Design the middle layer of an insulated oven door. It slows the heat from a hot inner face at about 200 °C to an outer skin that people touch, and it holds two window panes apart.

Positions from the window's middle, x across and z up:

- Panes, 170 x 38 mm, press directly on it from front and rear. They should stand 8 mm apart.
- The visible window is 160 x 28 mm with 4 mm corners. The layer must not show in it when seen square on.
- Ceramic spacers 10 mm across pass through at x ±100, z +9 and at x ±113, z -27.
- The door's box is 285 mm wide inside and ends at z +21. Its floor lies at z -39.

The cut edge round the window will be covered with thin foil tape. Quantity: 3,000 a year.

The layer is both insulation and spacer, so it has to be a board with some stiffness and not a soft blanket. Ceramic fibre board stands 200 °C and is routed to shape from stock.

Its thickness is the 8 mm between the panes. The opening is 162 x 30 mm with 4 mm corners, 1 mm larger all round than the visible window, which hides the edge and its tape. Each pane still rests on a rim 4 mm wide along every side, and so it is carried all round.

The outline is 282 x 57 mm, from z -37 to +20. That leaves 1.5 mm at each end, 1 mm at the top and 2 mm above the box's floor, so the board drops in without force. Four holes of 10.5 mm let the spacers through with 0.25 mm all round; they also locate the board.

The part in OpenSCAD (millimetres):

```openscad
// Door core, lying flat: y points up in the door and z runs through the thickness.
// WINDOW_Z, HEEL_Z and the screws' second numbers are heights above the bench.

$fn = 96;

SIDES = [-1, 1];
BOX_W = 287;
WINDOW_W = 160;
WINDOW_H = 28;
WINDOW_R = 4;
WINDOW_Z = 52;
PANE_ROOM = 1;
DOOR_CORE = 8;
REVEAL = [WINDOW_W + 2 * PANE_ROOM, WINDOW_H + 2 * PANE_ROOM];  // between the panes
HEEL_Z = 15;  // the board's lower edge, 2 above the floor of the door's box
FILL_W = BOX_W - 5;
FILL_H = 57;
DOOR_SPACER_HOLE = 10.5;
BACK_SCREWS = [for (s = SIDES) [s * 100, 61]];
EAR_SCREWS = [for (s = SIDES) [s * 113, 25]];
DOOR_HOLES = concat(BACK_SCREWS, EAR_SCREWS);  // four M3 screws in steatite spacers are all that joins the hot face to the outer skin: 0.05 W/K

module rounded_rectangle(size, radius) {
    offset(r = radius)
        square([size[0] - 2 * radius, size[1] - 2 * radius], center = true);
}

// One layer of the door's insulation, about the window's middle.
module door_filling(opening, radius, thickness) {
    linear_extrude(height = thickness)
        difference() {
            translate([-FILL_W / 2, HEEL_Z - WINDOW_Z])
                square([FILL_W, FILL_H]);
            rounded_rectangle(opening, radius);
            for (p = DOOR_HOLES)
                translate([p[0], p[1] - WINDOW_Z])
                    circle(d = DOOR_SPACER_HOLE);
        }
}

door_filling(REVEAL, WINDOW_R, DOOR_CORE);
```
